Please design the post that holds one end of a removable side panel on a warehouse robot. Heights are from the floor, x from the robot's middle outward, y from the wheel axle.

- It stands on a 6 mm steel base plate, part of a welded frame. The plate's top is at 36 mm and its edge at x 427.
- The panel's inner face is at x 428. One M5 screw passes through the panel at y 123, height 122. The panel ends at y 130, and the next cover starts 0.5 mm further on, in the same plane.
- The panel folds inward above the post. The underside of that fold is at 150 mm, with an inner bend radius of 2 mm.
- The tyre's opening in the plate ends at y 108.

The panel is light, but it comes off for every rescue, so the thread gets regular use. We need 800 a year.

The post only has to hold a thread at the right place and survive being knocked while the panel is off. I make it a flat upright, laser cut from 10 mm S235 and welded to the plate, which is mild steel's easiest job.

The 10 mm thickness holds an M5 thread twice as long as its diameter, so no nut or insert is needed. The thread sits 86 mm above the foot.

A width of 24 mm, centred on the screw, runs from y 111 to 135. That stays 3 mm clear of the tyre's opening and reaches 4.5 mm behind the neighbouring cover, so the post backs the seam and both sheets lie in one plane.

It is 110 mm high and ends at 146 mm. That is 4 mm under the panel's fold and 2 mm below the start of its bend, so the panel can lie flat against the post's face.

CAD program (build123d, mm):

```python
"""Panel post, drawn lying on its inner face: x runs along the panel from the screw, y is the height above the base plate, z points outward to the panel."""

from build123d import *

Z_BELLY = 30
PANEL_SCREW_Z = 122
BASE_T = 6
PLATE = 10
Z_BASE = Z_BELLY + BASE_T
PANEL_POST_W, Z_PANEL_POST = 24, 146
UP = (Align.CENTER, Align.CENTER, Align.MIN)


def holes(points, d):
    with Locations(*points):
        Circle(d / 2, mode=Mode.SUBTRACT)


with BuildPart() as part:
    with BuildSketch():
        Rectangle(PANEL_POST_W, Z_PANEL_POST - Z_BASE, align=UP[1:])
        holes([(0, PANEL_SCREW_Z - Z_BASE)], 5)
    extrude(amount=PLATE)

result = part.part
```
